A robotic hand for indoor laboratory use needs a piece that joins its printed wrist collar to a mounting angle; ten are needed a year. Measure from the hand's axis at the wrist's rear face, with Y toward the palm. The collar is 55 mm across with a flat at Y = 26.5, and the flat ends at a step 9 mm forward. A bonded ring, 3 mm thick and 64 mm across, sits against that step, and this piece may use the rest. The aluminium angle lies against the rear face from Y = 15 to 40, with two M5 screws at X = ±28.5, Y = 27.5 that also locate the hand. A handshake can push with 100 N toward the back, 79 mm ahead of the rear face. Wires and tubes leave through the collar, and there's no money for tooling.

The push brings 100 × 79 = 7,900 N mm. The plate pries about the angle's edge, 12.5 mm from the screws, so each screw sees 316 N.

Laser-cut acrylic needs no tooling and bonds well to collar and ring. It is annealed after cutting, so that the adhesive doesn't craze it. The ring leaves 6 mm of the collar's flat, and the plate uses all of it.

The bore is 55.4 mm across, which leaves 0.2 mm all round for glue, and its own flat at Y = 26.7 clocks the hand. Behind, the outline is a 37 mm radius round the collar, with 9.3 mm of material beside the bore. On the palm side it runs out square to Y = 40, flush with the angle.

The screw holes are drilled to 5.1 mm, close enough to locate on the M5 screws. They keep 9 mm of acrylic to the bore and nearly 6 mm to the side edge.

The model, in build123d:

```python
"""Wrist plate."""

from build123d import *

COLLAR_D = 55
PLATE_R, PLATE_T, PLATE_END, PLATE_CORNER_R = 37, 6, 40, 1
COLLAR_PLAY = 0.4  # for the glue
COLLAR_FLAT = 1  # clocks plate and ring, and its end stops them
SCREW_X = 28.5
SCREW_Y = 27.5
SCREW_HOLE = 5.1  # jig-drilled in plate and angle, so that the two screws locate the hand


def collar_hole():
    r = (COLLAR_D + COLLAR_PLAY) / 2
    with BuildSketch() as hole:
        Circle(r)
        with Locations((0, r)):
            Rectangle(COLLAR_D, 2 * COLLAR_FLAT, mode=Mode.SUBTRACT)
    return hole.sketch


with BuildPart() as plate:
    with BuildSketch():
        with BuildLine():
            FilletPolyline((PLATE_R, 0), (PLATE_R, PLATE_END), (-PLATE_R, PLATE_END), (-PLATE_R, 0), radius=PLATE_CORNER_R)
            ThreePointArc((-PLATE_R, 0), (0, -PLATE_R), (PLATE_R, 0))
        make_face()
        add(collar_hole(), mode=Mode.SUBTRACT)
        with Locations((SCREW_X, SCREW_Y), (-SCREW_X, SCREW_Y)):
            Circle(SCREW_HOLE / 2, mode=Mode.SUBTRACT)
    extrude(amount=PLATE_T, dir=(0, 0, 1))

result = plate.part
```
